The job is a hollow motor rotor through which an actuator's nut travels. It turns at up to 3,500 rpm and passes 7.5 N m at peak.

Positions are from its rear end:
- A steel hub, 44 mm outside, is to be joined here; its spigot is 40.96 mm across and 1.5 mm long.
- The stator, bore 52 mm, spans 52 to 166 mm.
- Sixteen magnets, 13 x 57 mm and 2.5 mm thick, lie in eight rows of two under the stator. Their curved outside is 51 mm across, and their flux returns through this part.
- A bearing, 45 x 12 mm, ends flush with the front at 205.5 mm and needs a shoulder behind it.
- The nut's plastic guide ring, 40.92 mm across, slides inside along the stroke.

Low inertia matters. Dry, sealed motor space; 400 a year.

Flux has to return through the wall, which calls for a magnetic steel; S355 also welds well to the hub. The tube is turned from both ends.

The guide ring sets the bore at 41 mm, honed. Under the magnets the outside is 49 mm. Eight flats, 23 mm from the axis, seat the magnets and leave 2.5 mm of steel beneath them, with ribs between the rows. Rounded reliefs let the square magnet corners sit down, and the full diameter runs 3 mm past the magnets to contain them.

Elsewhere the tube is turned to 44 mm for less inertia. The 1.5 mm wall sees under 2 MPa from 7.5 N m.

A 3 mm collar left at 49 mm gives the bearing its shoulder. The journal is 45.02 mm, a light press, with a 2 mm wall. Bore and journal are finished after welding, which would otherwise distort them.

The model, in OpenSCAD:

```openscad
// Rotor tube.

$fn = 192;

EDGE = 0.5;  // edge break and lead-in
SMALL_EDGE = 0.3;
HOLLOW_FIT = 0.02;  // m5 under the front bearing, whose hollow journal gives more
SEAT_RAMP_L = 1.5;  // the lead-in of 18 degrees for the guide ring, at the front
SEAT_RAMP = 0.5;
FRONT_L = 29;
TUBE_L = 227;
X_TUBE = -FRONT_L;  // X places run forward along the actuator, with 0 at its body's front face; the part's own z is 0 at its rear end
X_REAR = X_TUBE - TUBE_L;
FLOAT_BORE = 45;  // 6909
FLOAT_WIDTH = 12;
FLOAT_JOURNAL = FLOAT_BORE + HOLLOW_FIT;
X_SLEEVE = -65;  // rear face of the sleeve round the front bearing
X_FLOAT = -59.5;
X_WAVE = X_FLOAT + FLOAT_WIDTH;
STACK_L = 114;
POTTING_L = 22;
X_STACK = X_SLEEVE - POTTING_L - STACK_L;
POLES = 8;
ROTOR_D = 49;  // the back iron carries 1.75 T, for 1.0 T in the air gap
ROTOR_BORE = 41;
ROTOR_END_D = 44;  // beyond the magnets the closed tube is turned thin, for less inertia
YOKE_PAST = 3;  // full diameter past the magnets
ROTOR_COLLAR = 3;  // full diameter behind the front bearing
MAGNET_W = 13;
SEAT_R = 23;  // floor of the magnet seats
SEAT_PLAY = 0.3;
SEAT_EAR = 4;  // corner reliefs
HUB_SHOULDER_L = 1;
RIM_T = 2;
RIM_Z = HUB_SHOULDER_L + RIM_T;
X_ROTOR = X_REAR + RIM_Z;
ROTOR_L = X_WAVE - X_ROTOR;
SEAT_Z = X_STACK - X_ROTOR;

YOKE_Z = [SEAT_Z - YOKE_PAST, SEAT_Z + STACK_L + YOKE_PAST];
JOURNAL_Z = ROTOR_L - FLOAT_WIDTH;

// Outlines as [radius, z], from the rear to the front
ROTOR_OUT = [
    [ROTOR_END_D / 2, 0],
    [ROTOR_END_D / 2, YOKE_Z[0]],
    [ROTOR_D / 2 - EDGE, YOKE_Z[0]],
    [ROTOR_D / 2, YOKE_Z[0] + EDGE],
    [ROTOR_D / 2, YOKE_Z[1]],
    [ROTOR_END_D / 2, YOKE_Z[1]],
    [ROTOR_END_D / 2, JOURNAL_Z - ROTOR_COLLAR],
    [ROTOR_D / 2, JOURNAL_Z - ROTOR_COLLAR],
    [ROTOR_D / 2, JOURNAL_Z],
    [FLOAT_JOURNAL / 2, JOURNAL_Z],
    [FLOAT_JOURNAL / 2, ROTOR_L - SMALL_EDGE],
    [FLOAT_JOURNAL / 2 - SMALL_EDGE, ROTOR_L]
];
ROTOR_IN = [
    [ROTOR_BORE / 2 + SMALL_EDGE, 0],
    [ROTOR_BORE / 2, SMALL_EDGE],
    [ROTOR_BORE / 2, ROTOR_L - SEAT_RAMP_L],
    [ROTOR_BORE / 2 + SEAT_RAMP, ROTOR_L]
];

// A flat seat for two magnets, with a relief at each corner; Y runs along the rotor.
module magnet_seat() {
    width = MAGNET_W + SEAT_PLAY;
    length = STACK_L + SEAT_PLAY;
    square([width, length], center = true);
    for (side = [-1, 1])
        hull()
            for (end = [-1, 1])
                translate([side * (width - SEAT_EAR) / 2, end * length / 2])
                    circle(d = SEAT_EAR);
}

difference() {
    rotate_extrude()
        polygon(concat(ROTOR_OUT, [for (i = [len(ROTOR_IN) - 1 : -1 : 0]) ROTOR_IN[i]]));

    for (k = [0 : POLES - 1])
        rotate([0, 0, k * 360 / POLES])
            translate([SEAT_R, 0, SEAT_Z + STACK_L / 2])
                rotate([90, 0, 90])
                    linear_extrude(height = ROTOR_D / 2 - SEAT_R + 1)
                        magnet_seat();
}
```
